- Turns a small wheel that winds an instrument string, and must hold it when let go.
- Datum: the middle of the thread; z runs along the axis to the free end.
- Wheel: 16 teeth, module 0.6, 20° pressure angle, 10.8 mm over the tips, its axis 8.25 mm away.
- Two steel ears, 1.5 mm thick, have their outer faces at z = 6.6 and -6.6. Their span scatters by 0.3 mm. Each is an open hook with a 3.4 mm throat; the worm goes in sideways. The hook is then pressed to a 3.35 mm eye with a 2.5 mm mouth, and each face may swell by 0.1 mm.
- A flat plate lies 4.7 mm from the axis.
- A knob with a 3 mm bore, 8.5 mm deep, is pressed on, its face at z = -9.
- The string puts 36 N along the axis.
- 40,000 a year; hands, sweat, grease.

The wheel's pitch diameter is 16 x 0.6 = 9.6 mm, so the 8.25 mm centre distance leaves 6.9 mm for the worm's. A single thread of 1.885 mm lead then climbs at 4.97 degrees, shallow enough for friction to hold the string.

The thread is 8 mm across and clears the plate by 0.7 mm. Its full crest is 5 mm long, as far as the wheel's tip circle reaches past the pitch line.

The necks are 3.2 mm, so they pass the open throat but not the shut mouth. Only the free end's neck locates the worm: 1.9 mm wide on a 1.5 mm ear, which leaves room for the swelling. The other is 2.9 mm wide and takes up the scatter in span. The collars are 4.8 mm across.

I turn it from 8 mm free-cutting steel bar, whose skin becomes the crest, then plate it with nickel and gold against sweat. A knurled shank, 3.05 x 8 mm, grips the knob.

The part in CadQuery (millimetres):

```python
"""Worm. A single right-handed thread between two necks; the knurled shank takes the button."""

from math import pi, radians, tan
import cadquery as cq

MODULE = 0.6
PRESSURE = 20
WORM_PITCH_D = 6.9
WORM_D = 8
LEAD = pi * MODULE
WORM_ROOT_D = WORM_PITCH_D - 2.5 * MODULE
GROOVE_TIP = 0.45
CREST_L, COLLAR_D, JOURNAL_D, END_PLAY = 5, 4.8, 3.2, 0.2  # the hook's back swells into half of this play as it is shut
SHANK_D, SHANK_L, SHANK_Z = 3.05, 8, -9
PLATE_T = 1.5
EAR_Y = 6.6
NECK_IN, NECK_OUT = EAR_Y - PLATE_T - END_PLAY, EAR_Y + END_PLAY  # this neck, at the free end, alone locates the worm endwise
EAR_ROOM = 0.7  # either side of the ear at the button's end: it takes up the scatter of both bends
WIDE_IN, WIDE_OUT = EAR_Y - PLATE_T - EAR_ROOM, EAR_Y + EAR_ROOM
WORM_END = NECK_OUT + 1
WORM_PROFILE = [  # radius and z, from the free end to the button's end
    (COLLAR_D / 2 - 0.3, WORM_END), (COLLAR_D / 2, WORM_END - 0.3), (COLLAR_D / 2, NECK_OUT), (JOURNAL_D / 2, NECK_OUT),
    (JOURNAL_D / 2, NECK_IN), (COLLAR_D / 2, NECK_IN), (COLLAR_D / 2, (CREST_L + WORM_D - COLLAR_D) / 2), (WORM_D / 2, CREST_L / 2)]
WORM_PROFILE += [(r, -z) for r, z in WORM_PROFILE[:-3:-1]] + [
    (COLLAR_D / 2, -WIDE_IN), (JOURNAL_D / 2, -WIDE_IN), (JOURNAL_D / 2, -WIDE_OUT), (COLLAR_D / 2, -WIDE_OUT),
    (COLLAR_D / 2, SHANK_Z), (SHANK_D / 2, SHANK_Z), (SHANK_D / 2, SHANK_Z - SHANK_L + 0.4), (SHANK_D / 2 - 0.25, SHANK_Z - SHANK_L)]

root, out = WORM_ROOT_D / 2, WORM_D / 2 + 0.2
mouth = GROOVE_TIP / 2 + (out - root) * tan(radians(PRESSURE))
groove = (
    cq.Workplane("XZ")
    .polyline([(root, -GROOVE_TIP / 2), (out, -mouth), (out, mouth), (root, GROOVE_TIP / 2)])
    .close()
    .sweep(cq.Wire.makeHelix(LEAD, 6 * LEAD, root), isFrenet=True)
    .translate((0, 0, -3 * LEAD))
)
worm = (
    cq.Workplane("XZ")
    .polyline([(0, WORM_END), *WORM_PROFILE, (0, SHANK_Z - SHANK_L)][::-1])
    .close()
    .revolve(360, (0, 0, 0), (0, 1, 0))
    .cut(groove)
)

result = worm
```
